Needed: a rigid thumb that swings 90° across the palm of a prosthetic hand. Positions are along its axis from the servo's base, positive toward the fingertips.
- Drive, at the wrist end: a servo horn with an 8 mm hub from -30.7 to -35.2 mm, and a 2.2 mm thick arm with an M2 screw 9 mm out on the palm side. The 4.8 mm spline ends at -34 mm; the 12.6 mm gear tower at -30.2 mm. The thumb must slide on from the palm side with the servo fitted.
- Far bearing: a bush in a 6 mm bore, 4.5 mm long, starting at 7.1 mm; a 7 mm pin head beyond it.
- Between them, on the side where the thumb swings, the palm fills about 14 mm round the axis from -20 to 2 mm. Toward the horn the servo's top narrows to 10 mm at -26.5 mm; toward the far bearing a post fills 10 mm and ends at 6 mm.
- Soft skin outside; tip 53 mm out from the axis, at 59 mm along it.
- Loads: 11 N from the fingertips at the tip; 1.0 N·m at stall.
- 50 a year.

The tip lies well beyond both bearings, so the fingertips' push tries to tip the thumb over. I make it an A-frame in printed PA12, with a strut to each bearing. The supports are about 42 mm apart, so 11 N at up to 106 mm from the lower one puts at most 28 N on the upper.

The struts are 9 mm wide and swell into a solid digit that fills the skin. A brace between them leaves a small triangular window. The upper strut ends in an 11 mm ring for the bush, reamed to 6 mm.

The lower strut ends in a cheek of 8 mm radius with a recess for the horn. It needs a side slot to pass the spline, and an open fork would spread under torque. The slot therefore stops 0.4 mm beyond the spline's end, and the last 1.8 mm closes to a full ring round the hub. I estimate 38 MPa there at stall, against about 45 for the nylon, so this place needs testing.

The part in CadQuery (millimetres):

```python
"""Thumb, in the hand's frame: Y runs along the arm toward the fingertips, X toward the back of the hand, Z toward the thumb's side.

The origin is on the wrist's axis, at the socket's end face. The thumb's axis leans 10 degrees and runs through THUMB_AT, the servo's base.
Z of THUMB_SERVO and THUMB_HORN counts from there toward the wrist, so the brief's -30.7 mm is 30.7 here.
Z of THUMB_PIVOT counts toward the fingertips, from the face of the palm's post at 6 mm.
"""

import math
import cadquery as cq
from cadquery import Vector, func

GLOVE_WALL, GLOVE_PLAY, CUFF_Y = 1.2, 0.1, 0.6
PALM_ROWS = [(CUFF_Y, -19.5, 19, 25, 2.2), (13, -21, 22, 25, 2.2), (27, -23, 23.5, 26, 2.3), (45, -25, 20, 29, 2.4), (64, -26, 20, 32.5, 2.5),
             (83, -23.5, 19, 35.5, 2.6), (99, -20, 19.5, 36.5, 2.7), (109, -18.5, 18, 36.5, 2.8), (117.5, -15, 15, 36, 3)]
ACROSS = (0.92, 0.73, 0.49, 0.245, 0, -0.245, -0.49, -0.73, -0.92)  # flanks and middles of the four fingers, as parts of the half breadth
KNUCKLE_ROWS, KNUCKLE_RISE = (6, 7), 0.6
WEBS = [(-2, 120.5, 17.5), (2, 121, -0.5), (0.5, 120, -18.5)]
FINGERS = {
    "index": [(-6.5, 130, 26.5, 19.5, 16.5), (-7, 139, 26.5, 18, 16.5), (-9.5, 147, 26.5, 17.5, 17), (-15.5, 155, 26, 16, 15.5),
              (-21.5, 163, 25.5, 15, 15), (-26, 170.5, 25, 11.5, 13.5), (-29.5, 177, 25)],
    "middle": [(3.5, 130, 8.5, 19.5, 16.5), (4.5, 138, 8.5, 18.5, 16.5), (3.5, 146, 8.5, 19, 17), (-4.5, 154.5, 8.5, 16.5, 16),
               (-14.5, 161.5, 8.5, 15, 15), (-25, 168, 8.5, 12, 13.5), (-31.5, 172, 8.5)],
    "ring": [(2, 129.5, -9.5, 18.5, 16), (2.5, 137, -10, 17.5, 16), (1.5, 145, -10.5, 17.5, 16.5), (-3.5, 153, -11, 15.5, 15),
             (-10, 160.5, -11.5, 14, 14), (-16.5, 167, -11.5, 11.5, 12.5), (-21, 171.5, -11.5)],
    "little": [(-1, 127.5, -27.5, 17.5, 15.5), (-0.5, 133.5, -28.5, 16, 15), (-0.5, 139.5, -29, 15.5, 15), (-2.5, 145.5, -29, 14.5, 14),
               (-5.5, 151, -29, 13, 13), (-8.5, 156, -28.5, 10.5, 11.5), (-11.5, 160.5, -28)]}
THUMB_Z = 13
THUMB_ROWS = [(-36, 50, -32, 96, 31), (-48.5, 65.5, -41, 94.5, 26), (-60.5, 80, -50, 98, 22), (-70, 92, -56.5, 105, 21),
              (-74, 103, -62, 112.5, 19), (-77.5, 111.5, -69, 118, 16), (-77, 119.5)]
THUMB_ROOT = (2, 6, 15, 19)  # first and last palm row, first and last column that the ball of the thumb grows from
THUMB_PAD, THUMB_PAD_ROW = 0.6, 3  # from this row on the thumb's pad is flattened; 1 would be round
EAR_Z = 20
TOWER_D = 12.6
SPLINE_Z = 34
SPLINE_D = 4.8
HORN_HUB, HORN_Z0, HORN_Z1, HORN_T, HORN_ARM, HORN_TIP, HORN_PLAY = 8, 30.7, 35.2, 2.2, 9, 6, 0.15
CHEEK_R, CHEEK_Z0, SEAT_Z1 = 8, 27.2, HORN_Z1 + 1
SWING_R = 14.8
THUMB_AT = (-14.5, 70.5, THUMB_Z)
THUMB_LEAN = 10
PIN_HEAD = 7
BUSH_D = 6
BUSH_L = 4.5
BUSH_FLANGE_T = 0.7
END_PLAY = 0.4
PIN_SHOULDER = BUSH_L + BUSH_FLANGE_T + 2 * END_PLAY
THUMB_POST = 6
THUMB_FRAME_W, THUMB_HUB = 9, 11
THUMB_ARCH = [(10, 11.6), (21, 13), (27, 19), (27, 40), (40, 70), (80, 70)]
THUMB_WINDOW = [(21, -8), (21, 5), (32, 6)]
THUMB_CHEEK, THUMB_HEEL = (7, 10.5), 21  # out from the axis, the cheek keeps its width and then meets the strut; along it, the strut's heel begins
THUMB_SERVO = cq.Plane(THUMB_AT, (0, 0, -1), (math.sin(math.radians(THUMB_LEAN)), -math.cos(math.radians(THUMB_LEAN)), 0))
THUMB_HORN = cq.Plane(THUMB_AT, THUMB_SERVO.yDir, THUMB_SERVO.zDir)
THUMB_PIVOT = cq.Plane(THUMB_SERVO.toWorldCoords((0, 0, -THUMB_POST)), THUMB_SERVO.xDir, -THUMB_SERVO.zDir)
SKIN_TOL, SEW_TOL = 0.0005, 0.005


def block(x0, x1, y0, y1, z0, z1):
    return cq.Workplane("XY", origin=(x0, y0, z0)).box(x1 - x0, y1 - y0, z1 - z0, centered=False)


def rod(d, z0, z1, x=0, y=0):
    return cq.Workplane("XY", origin=(x, y, z0)).circle(d / 2).extrude(z1 - z0)


def placed(part, plane):
    return part.val().moved(plane.location)


def palm_ring(y, x0, x1, half, fullness, knuckles=0):
    def at(u, side, rise=0):
        return Vector((x0 + x1) / 2 + side * (x1 - x0) / 2 * (1 - abs(u) ** fullness) ** (1 / fullness) + rise, y, u * half)
    return [at(1, 0), *(at(u, 1, knuckles * (1 if k % 2 else -1)) for k, u in enumerate(ACROSS)), at(-1, 0), *(at(u, -1) for u in ACROSS[::-1])]


def finger_rings(rows):
    rings = []
    for k, (x, y, z, thick, wide) in enumerate(rows[:-1]):
        along = Vector(*rows[k + 1][:2], 0) - Vector(*rows[k - 1][:2], 0) if k else Vector(0, 1, 0)
        back = along.normalized().cross(Vector(0, 0, 1))
        rings.append([Vector(x, y, z + wide / 2 * math.cos(t)) + back * (thick / 2 * math.sin(t)) for t in (i * math.pi / 4 for i in range(8))])
    return rings


def thumb_rings():
    def across(t, row):
        return -abs(math.cos(t)) ** THUMB_PAD if row >= THUMB_PAD_ROW and math.cos(t) < 0 else math.cos(t)
    return [[Vector((xa + xb) / 2, (ya + yb) / 2, THUMB_Z + wide / 2 * math.sin(t)) + Vector(xa - xb, ya - yb, 0) * (across(t, row) / 2)
             for t in (i * math.pi / 8 for i in range(16))] for row, (xa, ya, xb, yb, wide) in enumerate(THUMB_ROWS[:-1])]


def control_net(points, quads):
    """Corner, edge and inner poles of the bicubic patches over a cage of quads."""
    fans, inner, beside, rim = {}, {}, {}, {}
    turns = [q[i:] + q[:i] for q in quads for i in range(4)]
    for turn in turns:
        fans.setdefault(turn[0], []).append(turn)
    sides = {turn[:2] for turn in turns}
    for v, a in (side for side in sides if side[::-1] not in sides):
        rim.setdefault(v, []).append(a)
        rim.setdefault(a, []).append(v)
    for v, a, d, b in turns:
        n = 4 if v in rim else len(fans[v])
        inner[v, a] = (points[v] * n + (points[a] + points[b]) * 2 + points[d]) / (n + 5)
        for other in (a, b):
            beside.setdefault((v, other), []).append(inner[v, a])
    edge = {(v, a): (p[0] + p[1]) / 2 if len(p) == 2 else (points[v] * 2 + points[a]) / 3 for (v, a), p in beside.items()}
    round_about = {v: [edge[v, a] for a in rim[v]] if v in rim else [inner[t[:2]] for t in fans[v]] for v in fans}
    return {v: sum(p, Vector()) / len(p) for v, p in round_about.items()}, edge, inner


def pulled_through(points, aims, quads):
    """The cage, moved until its skin passes through the aims."""
    for _ in range(4):
        corner = control_net(points, quads)[0]
        points = [p + (aims[v] - corner[v]) * 1.3 if v in aims else p for v, p in enumerate(points)]
    return points


def hand_cage():
    points, quads = [], []

    def named(ring):
        points.extend(Vector(p) for p in ring)
        return list(range(len(points) - len(ring), len(points)))

    def tube(first, rings, tip=None):
        rows = [first, *map(named, rings)]
        quads.extend((a[i - 1], a[i], b[i], b[i - 1]) for a, b in zip(rows, rows[1:]) for i in range(len(a)))
        if tip:
            last, (pole,) = rows[-1], named([tip])
            quads.extend((last[i - 2], last[i - 1], last[i], pole) for i in range(0, len(last), 2))
        return rows

    rings = [palm_ring(*row, knuckles=KNUCKLE_RISE * (k in KNUCKLE_ROWS)) for k, row in enumerate(PALM_ROWS)]
    palm = tube(named(rings[0]), rings[1:])
    top = palm[-1]
    flanks = [top[0], *named(WEBS), top[10]]
    for k, rows in enumerate(FINGERS.values()):
        tube([flanks[k], *top[2 * k + 1:2 * k + 4], flanks[k + 1], *top[17 - 2 * k:20 - 2 * k]], finger_rings(rows), rows[-1])
    r0, r1, c0, c1 = THUMB_ROOT
    root = {v for row in palm[r0:r1 + 1] for v in row[c0:c1 + 1]}
    quads[:] = [q for q in quads if not root.issuperset(q)]
    loop = [*palm[r0][c0:c1], *(row[c1] for row in palm[r0:r1]), *palm[r1][c1:c0:-1], *(row[c0] for row in palm[r1:r0:-1])]
    thumb = tube(loop[2:] + loop[:2], thumb_rings(), (*THUMB_ROWS[-1], THUMB_Z))
    blends = root.union(thumb[1], top)  # the skin rounds these off instead of passing through them
    return pulled_through(points, {v: p for v, p in enumerate(points) if v not in blends}, quads), quads, palm[0]


def patch(poles):
    """The bicubic face over a net of four by four poles."""
    weights = [((1 - t) ** 3, 3 * t * (1 - t) ** 2, 3 * t ** 2 * (1 - t), t ** 3) for t in (i / 16 for i in range(17))]

    def blend(w, p):
        return p[0] * w[0] + p[1] * w[1] + p[2] * w[2] + p[3] * w[3]

    rows = [[blend(w, column) for column in zip(*poles)] for w in weights]
    return cq.Face.makeSplineApprox([[blend(w, row) for w in weights] for row in rows], tol=SKIN_TOL, minDeg=3, maxDeg=8)


def hand_form(inset):
    """The hand as a solid, its skin so far inside the glove's outside."""
    points, quads, cuff = hand_cage()
    corner, edge, inner = control_net(points, quads)
    normal = dict.fromkeys(corner, Vector())
    for v, a, _, b in (q[i:] + q[:i] for q in quads for i in range(4)):
        normal[v] = normal[v] + (edge[v, a] - corner[v]).cross(edge[v, b] - corner[v])
    normal = {v: Vector(n.x, 0 if v in cuff else n.y, n.z).normalized() for v, n in normal.items()}
    points = [p - normal[v] * inset if v in normal else p for v, p in enumerate(points)]
    corner, edge, inner = control_net(pulled_through(points, {v: p - normal[v] * inset for v, p in corner.items()}, quads), quads)
    faces = [patch([[corner[a], edge[a, d], edge[d, a], corner[d]], [edge[a, b], inner[a, b], inner[d, a], edge[d, c]],
                    [edge[b, a], inner[b, c], inner[c, d], edge[c, d]], [corner[b], edge[b, c], edge[c, b], corner[c]]]) for a, b, c, d in quads]
    rim = [cq.Edge.makeBezier([corner[a], edge[a, b], edge[b, a], corner[b]]) for a, b, _, _ in quads[:len(cuff)]]
    faces.append(cq.Face.makeFromWires(cq.Wire.assembleEdges(rim)))
    return cq.Solid.makeSolid(func.shell(*faces, tol=SEW_TOL))


def horn_outline(z, play=0):
    """Two circles and their common tangents."""
    hub, tip = HORN_HUB / 2 + play, HORN_TIP / 2 + play
    nx = -(hub - tip) / HORN_ARM
    ny = math.sqrt(1 - nx ** 2)
    return (cq.Workplane("XY", origin=(0, 0, z))
            .moveTo(hub * nx, hub * ny)
            .lineTo(-HORN_ARM + tip * nx, tip * ny)
            .threePointArc((-HORN_ARM - tip, 0), (-HORN_ARM + tip * nx, -tip * ny))
            .lineTo(hub * nx, -hub * ny)
            .threePointArc((hub, 0), (hub * nx, hub * ny))
            .close())


def insert_hole(thread, depth):
    """For a heat-set insert that goes in from Z = 0, with a lead-in."""
    return rod(thread + 1, -depth, 0).union(cq.Solid.makeCone(thread / 2 + 0.5, thread / 2 + 0.8, 0.3, Vector(0, 0, -0.3)))


def horn_seat(slot_top=SEAT_Z1):
    """What a digit leaves free for its horn, the horn's screw and the servo's gear tower, and the slot that lets the spline in."""
    return (horn_outline(HORN_Z1 - HORN_T, HORN_PLAY).extrude(SEAT_Z1 - HORN_Z1 + HORN_T)
            .union(rod(HORN_HUB + 2 * HORN_PLAY, HORN_Z0 - 1, HORN_Z1))
            .union(block(0, CHEEK_R + 1, -SPLINE_D / 2 - 0.4, SPLINE_D / 2 + 0.4, HORN_Z0 - 1, slot_top))
            .union(block(-TOWER_D / 2 - 0.4, 15, -15, 15, EAR_Z, HORN_Z0))
            .union(insert_hole(2, 4.5).translate((-HORN_ARM, 0, HORN_Z1 - HORN_T))))


def bush_seat():
    """Bore for a pivot bush, and room for the pin's head; Z = 0 is the face of the post."""
    return [rod(BUSH_D, 0, PIN_SHOULDER), rod(PIN_HEAD + 1, PIN_SHOULDER - END_PLAY, PIN_SHOULDER + 10)]


def thumb_cheek():
    """It runs at its full width into the lower strut, and closes to a ring round the horn's hub beyond the spline's end."""
    half = [(0, CHEEK_R), (-THUMB_CHEEK[0], CHEEK_R), (-THUMB_CHEEK[1], THUMB_FRAME_W / 2)]
    return (cq.Workplane("XY", origin=(0, 0, CHEEK_Z0))
            .polyline([*half, *[(x, -y) for x, y in half[::-1]]])
            .threePointArc((CHEEK_R, 0), (0, CHEEK_R))
            .close()
            .extrude(SEAT_Z1 - CHEEK_Z0))


def make_thumb():
    """A fixed, curved digit on an A-frame: the lower strut ends on the horn, the upper one on the pivot."""
    side = cq.Plane(THUMB_AT, -THUMB_SERVO.yDir, (0, 0, -1))
    hub0 = THUMB_POST + END_PLAY + BUSH_FLANGE_T
    outline = [(0, -HORN_Z1), (0, -HORN_Z0), (4, -HORN_Z0), (4, -CHEEK_Z0), (11, -CHEEK_Z0), (SWING_R, -THUMB_HEEL), (SWING_R, hub0 - 3), (SWING_R - 3, hub0),
               (0, hub0), (0, hub0 + BUSH_L), *THUMB_ARCH, (80, -HORN_Z1)]
    window = cq.Workplane(side).polyline(THUMB_WINDOW).close().extrude(15, both=True).edges("|Z").fillet(1.2)
    thumb = cq.Workplane(side).polyline(outline).close().extrude(15, both=True).cut(window)
    # The struts are flat; the digit swells out of them until it fills the glove.
    half = [(-60, THUMB_FRAME_W / 2), (20, THUMB_FRAME_W / 2), (44, 13), (90, 13)]
    swell = (cq.Workplane(cq.Plane(THUMB_AT, (-2, 3, 0), (3, 2, 0)))
             .polyline([*[(s, -w) for s, w in half], *half[::-1]]).close()
             .extrude(60, both=True))
    thumb = thumb.intersect(swell).intersect(hand_form(GLOVE_WALL + GLOVE_PLAY), clean=False)
    hub = rod(THUMB_HUB, hub0 - THUMB_POST, hub0 - THUMB_POST + BUSH_L)
    thumb = thumb.union(placed(thumb_cheek(), THUMB_HORN), clean=False).union(placed(hub, THUMB_PIVOT), clean=False)
    thumb = thumb.cut(placed(horn_seat(SPLINE_Z + END_PLAY), THUMB_HORN), clean=False)
    for hole in bush_seat():
        thumb = thumb.cut(placed(hole, THUMB_PIVOT), clean=False)
    return thumb


result = make_thumb()
```
